This lever joins a wheelchair's seat to its column and tips it. Datum: the tilt shaft's axis and the column's middle plane, seat level (mm).
- Shaft: 25, in two flanged bushes, 28 outside. Room from the middle plane to 44 left.
- The lever leaves the rounded column head through a slot that ends 16.5 left. In the slot there is room to radius 62, where the head's outside lies for 22.5 to each side; left of the slot, inside the head, there is room to 58.5. The slot must stay filled as the seat tips, from -27 to 80 degrees.
- Actuator: a 12 pin, 47 from the axis, 6.5 degrees above straight ahead; its eye lies 18 to 30 left. Force up to 7.6 kN.
- Seat frame: underside 98 above the axis, with a slot 36.2 wide from 87 ahead to 3 behind, whose roof is 109 above the axis. M6 screws from above, 10 to each side, 10 and 74 ahead.
- Load: 1,080 N on the seat, up to 230 ahead or 168 aside.
- 60 a year.

A rider on the seat's edge loads one narrow neck where the lever leaves the column, so the neck decides the material. The slot allows a blade 14 mm thick, and the neck is about 26 mm deep. Without counting its 15 mm fillets:
- rider on the front edge: 1,080 N x 202 mm = 218 N m, 138 MPa;
- rider on the side edge: 191 N m, about 225 MPa.

On a front corner the two add up to about 360 MPa. That calls for 7075, which yields near 500, milled from one block.

Inside the head the lever is a disc of 61 mm radius, so it fills the slot at every angle. Part of it is pocketed to a 5 mm web. Outside the head the post widens to 36 mm and ends in an 11 mm thick foot that fits into the frame's slot.

The hub is 41 mm long, which spreads the two bushes against side loads. The crank's boss is 16 mm thick. The actuator pushes on the pin 14.5 mm to the side of the boss's middle, so the pressure peaks at 7,600 / (12 x 16) x (1 + 6 x 14.5 / 16) = 255 MPa at the boss's edge, about half of what 7075 bears.

The part in FreeCAD (millimetres):

```python
"""Seat post. The origin is the tilt shaft's axis on the column's middle plane; X points to the rear, Y up and Z left.
FOOT_AT, POST_HEAD, POST_SCREWS and the corners of post count from the floor under the chair's drive axle instead."""

import math
import FreeCAD as App
import Part
from FreeCAD import Vector

FOOT_AT = (4, 272)
LEAN = 18.5
COLUMN_L = 277
CHEEK_FLOOR = 44
LEVER_R = 61
LEVER_IN = 1.5
LEVER_HUB_R = 19
CRANK, SEAT_CRANK = 47, 65  # radius, and angle ahead of the column's line
CRANK_BOSS_R, CRANK_WEB, CRANK_BOSS = 11, 15.5, 17.5
POST_BLEND = 15
POST_WEB = 5
POST_HALF, POST_HEAD, POST_SCREWS = 18, (-166, -86, 633, 644), [(x, y) for x in (-10, 10) for y in (-158, -94)]
DOWEL_PRESS = 0.02
LEAD_IN = 0.5


def polar(r, a, about=(0, 0)):
    return Vector(about[0] + r * math.cos(math.radians(a)), about[1] + r * math.sin(math.radians(a)), 0)


def arc(a, b, c):
    return Part.Arc(a, b, c).toShape()


def outline(*corners):
    """A face through corners (x, y) or (x, y, radius)."""
    points, arcs = [Vector(c[0], c[1], 0) for c in corners], []
    for k, (c, p) in enumerate(zip(corners, points)):
        if len(c) < 3:
            arcs.append((p, None, p))
            continue
        a = (points[k - 1] - p).normalize()
        b = (points[(k + 1) % len(points)] - p).normalize()
        r, half = c[2], a.getAngle(b) / 2
        reach = r / math.tan(half)
        arcs.append((p + a * reach, p + (a + b).normalize() * (r / math.sin(half) - r), p + b * reach))
    edges = []
    for (start, mid, end), following in zip(arcs, arcs[1:] + arcs[:1]):
        if mid is not None:
            edges.append(arc(start, mid, end))
        edges.append(Part.LineSegment(end, following[0]).toShape())
    return Part.Face(Part.Wire(edges))


def hull(a, ra, b, rb):
    """The face inside a belt round two circles."""
    way = math.degrees(math.atan2(b[1] - a[1], b[0] - a[0]))
    t = math.degrees(math.acos((ra - rb) / math.hypot(b[0] - a[0], b[1] - a[1])))
    a1, a2 = polar(ra, way + t, a), polar(ra, way - t, a)
    b1, b2 = polar(rb, way - t, b), polar(rb, way + t, b)
    return Part.Face(Part.Wire([arc(a1, polar(ra, way + 180, a), a2),
                                Part.LineSegment(a2, b1).toShape(),
                                arc(b1, polar(rb, way, b), b2),
                                Part.LineSegment(b2, a1).toShape()]))


def arc_slot(r, start, end, half):
    mid = (start + end) / 2
    outer_start, outer_end = polar(r + half, start), polar(r + half, end)
    inner_start, inner_end = polar(r - half, start), polar(r - half, end)
    return Part.Face(Part.Wire([arc(outer_start, polar(r + half, mid), outer_end),
                                arc(outer_end, polar(half, end + 90, polar(r, end)), inner_end),
                                arc(inner_end, polar(r - half, mid), inner_start),
                                arc(inner_start, polar(half, start - 90, polar(r, start)), outer_start)]))


def pad(face, a, b):
    return face.translated(Vector(0, 0, a)).extrude(Vector(0, 0, b - a))


def rod(r, at, a, b):
    return Part.makeCylinder(r, b - a, Vector(at[0], at[1], a))


def lead_in(at, d, mouth, way):
    """Chamfers the mouth of a hole of diameter d that runs from there along way times Z."""
    return Part.makeCone(d / 2 + LEAD_IN, d / 2 - LEAD_IN, 2 * LEAD_IN, Vector(at[0], at[1], mouth), Vector(0, 0, way))


HEAD_AT = polar(COLUMN_L, 90 + LEAN, FOOT_AT)
SEAT_PIN = polar(CRANK, 90 + LEAN + SEAT_CRANK)
LIFT = dict(pin=12)


def at(y, z, *r):
    return (y - HEAD_AT.x, z - HEAD_AT.y, *r)


front, rear, low, top = POST_HEAD
post = outline(at(-119, 570), at(-90, 570), at(-113, low, 6.5), at(rear, low), at(rear, top, 1), at(front, top, 1), at(front, low), at(-138, low, 6.5))

# The lever's plate, with the hollow corners between disc and post rounded
lever = pad(post, LEVER_IN, CRANK_WEB).fuse(rod(LEVER_R, (0, 0), LEVER_IN, CRANK_WEB)).removeSplitter()
hollow = [e for e in lever.Edges
          if isinstance(e.Curve, (Part.Line, Part.LineSegment))
          and abs(math.hypot(e.CenterOfMass.x, e.CenterOfMass.y) - LEVER_R) < 1e-3
          and e.CenterOfMass.y > 1]
lever = lever.makeFillet(POST_BLEND, hollow)

lever = lever.fuse(pad(post, -POST_HALF, POST_HALF).cut(rod(LEVER_R + 2.5, (0, 0), -POST_HALF - 1, POST_HALF + 1))).removeSplitter()
lever = lever.cut(pad(arc_slot(38, 225, 415, 14), LEVER_IN + POST_WEB, CRANK_WEB))

# The lever's hub, web and boss
centre, pin = Vector(0, 0, 0), SEAT_PIN
pin_d = LIFT["pin"] - DOWEL_PRESS
for piece in (pad(hull(centre, LEVER_HUB_R, pin, CRANK_BOSS_R), LEVER_IN, CRANK_WEB),
              rod(CRANK_BOSS_R, pin, LEVER_IN, CRANK_BOSS),
              rod(LEVER_HUB_R, centre, LEVER_IN, CHEEK_FLOOR - LEVER_IN)):
    lever = lever.fuse(piece).removeSplitter()
for piece in (rod(28 / 2, centre, 0, CHEEK_FLOOR),
              rod(pin_d / 2, pin, 0, CRANK_BOSS),
              lead_in(pin, pin_d, CRANK_BOSS, -1),
              lead_in(centre, 28, LEVER_IN, 1),
              lead_in(centre, 28, CHEEK_FLOOR - LEVER_IN, -1)):
    lever = lever.cut(piece)

for x, y in POST_SCREWS:
    lever = lever.cut(Part.makeCylinder(6 / 2, top - low, Vector(y - HEAD_AT.x, low - HEAD_AT.y, x), Vector(0, 1, 0)))

result = lever.removeSplitter()
Part.show(result)
```
